The starboard hull of a small litter-collecting catamaran is built in two lengths, and this is the forward one, 5 a year; x runs to port, y aft from the deck's front edge, z up from the keels. At y 31 it meets the aft length flush, where the section spans x -85.5 to -156.5 at z 87 and -104 to -155 at z 5, and takes an 11 mm spigot that lies 0.25 mm inside the outline (-112, 9), (-151, 9), (-153, 75), (-90.5, 75) with corners of 9 mm and carries a 2.5 mm O-ring, while the deck rests on z 87 with one M5 screw at x -116, y 19, and a basket's side stands at x -85. It carries up to about 4 N in fresh water, runs onto shelving banks, must stay afloat if the aft length floods, and may reach forward to y -120.

Staying afloat alone calls for a closed room, so a 1.6 mm bulkhead shuts the bow off just ahead of the joint. It is printed in PLA, standing on the joint with the stem upward, and coated, since 5 a year pay for no mould. The bulkhead is then a flat ceiling over the socket, nearly 60 mm wide, so it is printed on support, which comes out through the socket's mouth before the coat. The skin is 1.6 mm, ample for 4 N.

The socket is 11.4 mm deep, so the 11 mm spigot never bottoms before the seam closes. Its mouth widens by 0.8 mm over the first 1.6 mm, which leads the O-ring in without cutting it. The M5 insert sits in a blind boss: its 6 mm hole ends at z 78, 3 mm above the socket, so neither room leaks through the screw.

The stem rakes from y -107 at the deck to y 0 near the keel and rides up a bank. A flat at x -85.5 clears the basket by 0.5 mm.

The part in CadQuery (millimetres):

```python
"""Starboard bow."""

from math import atan2, cos, sin
import cadquery as cq

M5_INSERT = (6, 7)
HULL_X = 118.5
SEAM_Y = 31
INNER_X = 85.5
HULL_TOP = 87
KEEL_Z = 5
HULL_WALL = 1.6
WATERLINES = [(0, 0, -107, -12, 38), (22, 4.7, -97, -8, 34), (44, 8.4, -83, 1, 29.3),
              (66, 10.5, -44, 17, 27), (HULL_TOP - KEEL_Z, 11, 0, 29, 25.5)]
SOCKET, SOCKET_R, SOCKET_L = [(112, 9), (151, 9), (153, 75), (90.5, 75)], 9, 11.4
ROW_X = 116
ROW_Y = 19


def block(x0, x1, y0, y1, z0, z1):
    """A box between its six faces."""
    return cq.Workplane(origin=(x0, y0, z0)).box(x1 - x0, y1 - y0, z1 - z0, centered=False)


def bow_body(wall, inner, aft):
    """The port bow from its stem to y = aft, outboard of x = inner, lofted through the waterlines; with a wall, the room inside."""
    sections = []
    for k, (depth, lean, stem, shoulder, half) in enumerate(WATERLINES):
        above, below = WATERLINES[max(k - 1, 0)], WATERLINES[min(k + 1, len(WATERLINES) - 1)]
        rake = atan2(below[2] - above[2], below[0] - above[0])
        depth += wall * (1 if k == 0 else -1 if k == len(WATERLINES) - 1 else -sin(rake))
        flare = 0.3 * wall if k == 0 else 0  # the inner side leans in under the top
        lean, half = lean + flare, half - wall - flare
        stem += wall * 1.8
        # each side's arc leaves the shoulder straight forward and ends at the stem
        length = shoulder - stem
        radius = (half**2 + length**2) / (2 * half)
        turn = atan2(half, length)
        mid_x, mid_y = half - radius + radius * cos(turn), shoulder - radius * sin(turn)
        sections.append(
            cq.Workplane(origin=(HULL_X + lean, 0, HULL_TOP - depth))
            .moveTo(-half, shoulder)
            .lineTo(-half, SEAM_Y + 5)
            .lineTo(half, SEAM_Y + 5)
            .lineTo(half, shoulder)
            .threePointArc((mid_x, mid_y), (0, stem))
            .threePointArc((-mid_x, mid_y), (-half, shoulder))
            .close()
            .val()
        )
    body = cq.Workplane(obj=cq.Solid.makeLoft(sections))
    return body.intersect(block(inner, 200, -150, aft, -10, 100))


def insert_hole(y):
    return cq.Workplane(origin=(ROW_X, y, HULL_TOP)).circle(M5_INSERT[0] / 2).extrude(-(M5_INSERT[1] + 2))


def joint_section(inset, y):
    """The outline of the bow's socket, drawn in by inset, standing at y."""
    outline = cq.Workplane("XZ", origin=(0, y, 0)).polyline(SOCKET).close().val()
    outline = outline.fillet(SOCKET_R, outline.Vertices())
    return outline.offset2D(-inset)[0] if inset else outline


def make_port_bow():
    floor = SEAM_Y - SOCKET_L
    # a closed float ahead of the bulkhead
    room = bow_body(HULL_WALL, INNER_X + HULL_WALL, floor - HULL_WALL).cut(
        block(ROW_X - 6, ROW_X + 6, ROW_Y - 6, SEAM_Y, HULL_TOP - 11, HULL_TOP)  # blind boss
    )
    socket = cq.Solid.makeLoft(
        [joint_section(-0.8, SEAM_Y), joint_section(0, SEAM_Y - 1.6), joint_section(0, floor)], True
    )
    return bow_body(0, INNER_X, SEAM_Y).cut(cq.Workplane(obj=socket)).cut(room).cut(insert_hole(ROW_Y))


result = make_port_bow().mirror("YZ")
```
